A pressure gauge with a G1/4 stem hangs on the branch of a gas tee, and this part joins the two and is all that carries the gauge. From the tee's end face, a socket takes a 6.35 mm stub 7.8 mm deep; two ferrules grip it up to 4 mm out from the face, and their nut stands 7.4 mm out and needs room in front to slacken. The gauge's stem is 13 mm long up to its shoulder, has a 5 mm spigot 2 mm long at its tip, and seals on a flat ring of 9.5 x 5.2 x 1.5 mm, beyond which the gauge reaches 61 mm; a 60 N knock on its front must do no damage, the gas is dry, from vacuum to 7 bar, and 1,000 adapters are needed a year.

The knock governs, because the whole gauge hangs on a 6.35 mm stub. The ring's seat lies 26.7 mm from the tee, so the gauge's front is 26.7 + 1.5 + 61 = 89 mm out, or 85 mm beyond the ferrules' grip. The stub is therefore bored only 3 mm: 60 x 85 / 23.9 mm³ = 213 MPa, against a yield of 380 MPa for cold-drawn 316L bar. 

The part is turned from 19 mm hexagon bar, which leaves flats for a spanner beside the gauge. The stub stays straight for 20 mm, which gives the nut 20 - 7.8 - 7.4 = 4.8 mm to slacken.

The G1/4 bore is 11.5 mm deep with a flat floor for the ring. The stem's shoulder then stops 3 mm short of the adapter, so the thread's pull goes into the ring. A 5.5 mm recess under the floor clears the spigot; it is 10 mm deep, which shortens the 3 mm drilling to 24.5 mm.

The model, in CadQuery:

```python
"""Gauge adapter. 1/4 tube stub to G1/4 female.
Z = 0 is the stub's tip, 7.8 mm inside the tee's end face; Z points toward the gauge."""

import math
import cadquery as cq

TUBE_D = 6.35
THREAD_D, THREAD_PITCH = 13.16, 1.337  # G1/4, gauge connection to EN 837-1
STUB, L, AF = 21, 46, 19  # the thick stub bears 80 N on the gauge
FLOOR, RECESS, RECESS_L, BORE = 34.5, 5.5, 10, 3
LEAD_IN = 0.3  # on what is pressed in
RUN_OUT = 1.6  # pitches of relief behind a thread, or of core hole under a tap


def steps(*rows):
    """Section points of diameters in a row, each given as (diameter, from, to)."""
    return [(d / 2, z) for d, *ends in rows for z in ends]


def core(d, pitch):
    """The tap drill."""
    return round(20 * (d - pitch)) / 20


def run_out(pitch, start, end):
    """Where a thread that begins at start must stop, short of a shoulder or floor at end."""
    return end - math.copysign(RUN_OUT * pitch, end - start)


def tapped_bore(d, pitch, mouth, floor):
    """Section points of a blind inside thread, from its chamfered mouth to the floor of its core hole."""
    way, end = math.copysign(1, floor - mouth), run_out(pitch, mouth, floor)
    return [(d / 2 + pitch / 4, mouth), (d / 2, mouth + way * pitch / 4), (d / 2, end), *steps((core(d, pitch), end, floor))]


def hexagon_blank(af, z0, z1, angle=30):
    """Section points of the chamfered round that a hexagon is milled from."""
    flat, corner = af / 2 - 0.2, af / math.sqrt(3) - 0.1
    rise = (corner - flat) * math.tan(math.radians(angle))
    return [(flat, z0), (corner, z0 + rise), (corner, z1 - rise), (flat, z1)]


recess = FLOOR - RECESS_L
section = [
    (TUBE_D / 2 - LEAD_IN, 0),
    *steps((TUBE_D, LEAD_IN, STUB - 1)),
    (TUBE_D / 2 + 1, STUB),
    *hexagon_blank(AF, STUB, L),
    *tapped_bore(THREAD_D, THREAD_PITCH, L, FLOOR),
    *steps((RECESS, FLOOR, recess), (BORE, recess, 0)),
]
hexagon = cq.Workplane("XY").polygon(6, 2 * AF / math.sqrt(3)).extrude(L)

result = (
    cq.Workplane("XZ")
    .polyline(section)
    .close()
    .revolve(360, (0, 0, 0), (0, 1, 0))
    .intersect(hexagon)
)
```
